Each valve we assemble has its neutral point slightly off, and this piece corrects it. It lies between a housing shoulder and the outer ring of a ball bearing, and so sets the height of the whole feedback shaft. The shaft carries a nut of 3 mm lead that positions the valve spool.

The housing seat is Ø24 and the shoulder's opening Ø21. The bearing's outer ring is Ø24 outside and about Ø20.6 inside. A Ø19 lock nut turns within the opening and must stay free. A threaded ring clamps the stack, and the spool adds up to 260 N.

The fitter measures each unit and needs 0.6 mm of correction either way. The piece sits in clean oil. 300 units a year, one in each.

Correction has to be stiff and exact, so this is a plain steel ring ground to thickness for its own unit. A stack of foils would offer only fixed steps and add joints under the clamping load.

The nominal thickness is 1 mm. Ground for its unit it ends between 0.4 and 1.6 mm, so even the thinnest is still a solid ring. With a 3 mm lead, 0.6 mm corrects 0.6 / 3 × 360 = 72° of nut angle.

The outside is Ø23.9, which drops into the Ø24 seat with 0.1 mm of play. The bore is Ø21, level with the shoulder's opening. On the bearing it therefore touches the outer ring alone, and it leaves 1 mm all round the lock nut.

It is turned from C45 and ground on its faces. The program draws the nominal ring, but grinding only takes metal off, so the blanks are turned 1.8 mm thick. That leaves 0.1 mm to grind from each face of the thickest ring, 1.6 mm.

CAD program (CadQuery, mm):

```python
"""Null shim."""

import cadquery as cq

THROAT_D = 21
SHIM_T, SHIM_OD = 1, 23.9

shim = cq.Workplane("XY").circle(SHIM_OD / 2).circle(THROAT_D / 2).extrude(SHIM_T)

result = shim
```
